Behind a robot's front panel sit a depth camera and two infrared distance sensors. They need a cover that looks black to guests and lets infrared through.

Datum: the robot's upright axis and the floor, front toward −y.
- Panel at height 440: front face at radius 204.4 mm, back face at 201.4, both widening downward by 0.6°.
- Opening, as (x, height): (0, 412), (±41.5, 424), (±70.5, 451), then straight to (±51.5, 469) and straight across the top, with the two top corners rounded to 20 mm. This is its outline at y = −175; it grows 4% by y = −215, about height 441.
- Camera: 90 mm wide, centred at height 448, front at y = −187. The other two sensors look obliquely down through the same opening.
- Fitted from behind, with no visible fastening.
- Indoor use, wiped daily. 2,000 a year.

Polycarbonate comes in grades that are black to the eye and clear to infrared, and it stands up to knocks. I mould it as one stepped piece.

The field is 3 mm thick and stands 1.5 mm into the panel's 3 mm opening, so its face lies 1.5 mm back, out of the way of scuffs. It is about 0.3 mm smaller than the opening all round. Behind it a rim 1.5 mm thick reaches 6 to 10 mm past the opening and gives the adhesive its land.

Front and back are concentric with the panel, which keeps the field's thickness even for the oblique beams as well as the camera. The back stays about 13 mm from the camera's front at the middle. The rim narrows toward the front for draft, the field follows the opening's slight flare, an undercut of only about 0.1 mm that springs out of the tool, and the gate sits on the hidden rim.

The model, in CadQuery:

```python
"""Camera window. Black to the eye and clear to infrared; its field stands in the front panel's opening (the "smile"), its rim lies behind that panel."""

import math
import cadquery as cq

WALL = 3
DRAFT = 0.6
BODY_R = 208
SILL_Z = 620
BELLY_DEPTH = 5.5
SMILE_LOW, SMILE_TOP = [(72, 451), (42, 423), (0, 411)], (52, 470)


def tan(angle):
    return math.tan(math.radians(angle))


def front_plane(y, z):
    """A sketch plane with x and z as its axes, which faces the front."""
    return cq.Plane.named("XZ", origin=(0, y, z))


def body_r(z):
    return BODY_R - (z - SILL_Z) * tan(DRAFT)


def turned(*outline):
    """A solid of revolution about z through (radius, height) corners."""
    return cq.Workplane("XZ").polyline(outline).close().revolve(360, (0, 0), (0, 1))


def drum(inset, z0, z1):
    return turned((0, z0), (body_r(z0) - inset, z0), (body_r(z1) - inset, z1), (0, z1))


def whole(half):
    """An outline that ends on x = 0, with its mirror image."""
    return [*half, *[(-x, v) for x, v in half[-2::-1]]]


def drafted(outline, z, y0=-120, y1=-215, spread=1.04):
    """An outline in x and z pushed through the front, scaled about its middle height z from full size at y0 to spread at y1."""
    centred = outline.translate(cq.Vector(0, -z, 0))
    sections = [
        centred.scale(size).moved(front_plane(y, z).location)
        for y, size in ((y0, 1), (y1, spread))
    ]
    return cq.Workplane(obj=cq.Solid.makeLoft(sections, True))


def smile(grow=0):
    (x, z), (x_mid, z_mid), (_, z_low) = SMILE_LOW
    x_end = x + 1.5 * grow
    x_top, z_top = SMILE_TOP[0] + 0.5 * grow, SMILE_TOP[1] + grow
    low = cq.Edge.makeSpline(
        [
            cq.Vector(u, v, 0)
            for u, v in whole([(x_end, z), (x_mid + 0.5 * grow, z_mid - grow), (0, z_low - grow)])
        ]
    )
    top = cq.Wire.makePolygon(
        [
            cq.Vector(-x_end, z, 0),
            cq.Vector(-x_top, z_top, 0),
            cq.Vector(x_top, z_top, 0),
            cq.Vector(x_end, z, 0),
        ]
    ).fillet(20)
    return cq.Wire.assembleEdges([low, *top.Edges()])


def smile_opening(grow=0):
    return drafted(smile(grow), SMILE_LOW[0][1] - 10, -175)


field = drum(BELLY_DEPTH + 1.5, 380, 500).intersect(smile_opening(-1.3))

result = (
    drum(BELLY_DEPTH + WALL, 380, 500)
    .intersect(drafted(smile(7), SMILE_LOW[0][1] - 10, -170, spread=0.97))
    .union(field)
    .cut(drum(BELLY_DEPTH + WALL + 1.5, 380, 500))
)
```
